Two people carry an empty spraying drone, one at each end, by this part.

Datum: the face of the frame rail that it is fixed to, X outward.

- The rail has two M6 threads, 80 mm to each side of the middle. Screws and key come from outside.
- A thin cover stands about 14 mm in front of the rail, with 23 mm holes round the threads. It can't bear any load.
- The hand pulls up with 260 N.
- A gloved hand needs a space 100 mm wide and 40 mm deep between grip and cover.
- It must not cut the hand, and should weigh little.
- Sun, pesticide mist, 45 °C; 2,400 a year.

The load has to pass the cover without touching it, so two round feet, 21 mm across and 15 mm long, go through the holes to the rail. From them a U-shaped grip reaches out and leaves 45 mm for the hand.

I mould it in PA6-GF30. The grip is a channel, 22 by 26 mm with 3 mm walls, open upward, so the fingers lift on its closed side. At worst the bar sees 260 × 160 / 4 = 10.4 N·m, or about 14 MPa with its draft and its rounded edges.

Each foot is cored into two tubes: the inner one bears the screw's clamping, the outer one the lift. At the rail the outer tube sees 130 N × 70 mm / 600 mm³ = 15 MPa. A slide in the mould forms these cores. The 11 mm ways for screw and key are drilled through the bar afterwards.

Sharp long edges can cut the hand, so the two outer edges of the grip's closed side have a 3 mm radius. Its rims have a 1 mm radius outside and a 1 mm bevel inside. Without a drain, rain and pesticide stand 4.5 mm deep in the channel, up to the screw ways, and can spill on the hand. So the floor of each arm has a 6 mm hole, 40 mm from the rail, which drips in front of the cover and beside the hand.

CAD program (CadQuery, mm):

```python
"""Handle. X = 0 is the back of the grip, and the rail's face is X = -15; X points outward, Z up."""

import cadquery as cq

CLEAR = {3: 3.4, 4: 4.5, 5: 5.5, 6: 6.6, 8: 9}  # clearance holes
END_RAIL_X = 411
HANDLE_Y = 80
HANDLE_X = 426
HANDLE_REACH = 66
HANDLE_BAR = 22
HANDLE_H = 26
HANDLE_WALL = 3
HANDLE_FOOT_D = 21

HANDLE_FOOT = HANDLE_X - END_RAIL_X
HANDLE_BORES = [(y, 0) for y in (-HANDLE_Y, HANDLE_Y)]  # ways for the screws and their key


def handle_plan(wall):
    outer, inner = HANDLE_Y + HANDLE_BAR / 2 - wall, HANDLE_Y - HANDLE_BAR / 2 + wall
    far, near = HANDLE_REACH - wall, HANDLE_REACH - HANDLE_BAR + wall
    half = [(near, inner - 10), (near - 10, inner), (wall, inner), (wall, outer), (far - 18 + 0.6 * wall, outer), (far, outer - 18 + 0.6 * wall)]
    points = [cq.Vector(x, -y, 0) for x, y in half[::-1]] + [cq.Vector(x, y, 0) for x, y in half]
    plan = cq.Face.makeFromWires(cq.Wire.makePolygon(points, close=True))
    return plan.fillet2D(10, [v for v in plan.Vertices() if v.X > 10]).outerWire()


def handle_form(*rows):
    wires = [handle_plan(wall).translate(cq.Vector(0, 0, z)) for z, wall in rows]
    return cq.Workplane(obj=cq.Solid.makeLoft(wires, True))


def handle_pins(y):
    """Each foot is two tubes: the inner one bears the screw, the outer one the lift."""
    end = -HANDLE_FOOT - 5
    bore = [(HANDLE_WALL + 2, 0), (HANDLE_WALL + 2, CLEAR[6] / 2), (end, (CLEAR[6] + 0.45) / 2), (end, 0)]
    gap = [(end, 5.7), (end, 8.1), (0, 7.9), (0, 5.9)]
    return [
        cq.Workplane("XY", origin=(0, y, 0)).polyline(outline).close().revolve(360, (0, 0, 0), (1, 0, 0))
        for outline in (bore, gap)
    ]


def handle_moulding():
    """A U-shaped channel, open upward, on two feet that reach the end rail."""
    top, rim = HANDLE_H / 2, 1
    # the edges under the fingers, and the rims' outer ones, are rounded for the hand
    grip = (
        handle_form((-top, 0.25), (0, 0), (top, 0.25))
        .edges("<Z").fillet(HANDLE_WALL)
        .edges(">Z").fillet(rim)
    )
    feet = (
        cq.Workplane("YZ", origin=(-HANDLE_FOOT, 0, 0))
        .pushPoints([(-HANDLE_Y, 0), (HANDLE_Y, 0)])
        .circle(HANDLE_FOOT_D / 2)
        .extrude(HANDLE_FOOT + 1)
    )
    channel = (
        handle_form((HANDLE_WALL - top, HANDLE_WALL + 0.2), (top - rim, HANDLE_WALL - 0.3), (top, HANDLE_WALL - 0.3 - rim))  # it bevels the rims' inner edges
        .edges("<Z").fillet(HANDLE_WALL / 2)
    )
    handle = grip.union(feet).cut(channel)
    for y in (-HANDLE_Y, HANDLE_Y):
        for core in handle_pins(y):
            handle = handle.cut(core)
        # drains, 40 from the rail
        drain = cq.Solid.makeCone(6.4 / 2, 6 / 2, top + 1, cq.Vector(40 - HANDLE_FOOT, y, 0), cq.Vector(0, 0, -1))
        handle = handle.cut(cq.Workplane(obj=drain))
    return handle


# each bore starts 2 outside its face
bores = (
    cq.Workplane("YZ", origin=(HANDLE_REACH + 2, 0, 0))
    .pushPoints(HANDLE_BORES)
    .circle(11 / 2)
    .extrude(-(24 + 2))
)

result = handle_moulding().cut(bores)
```
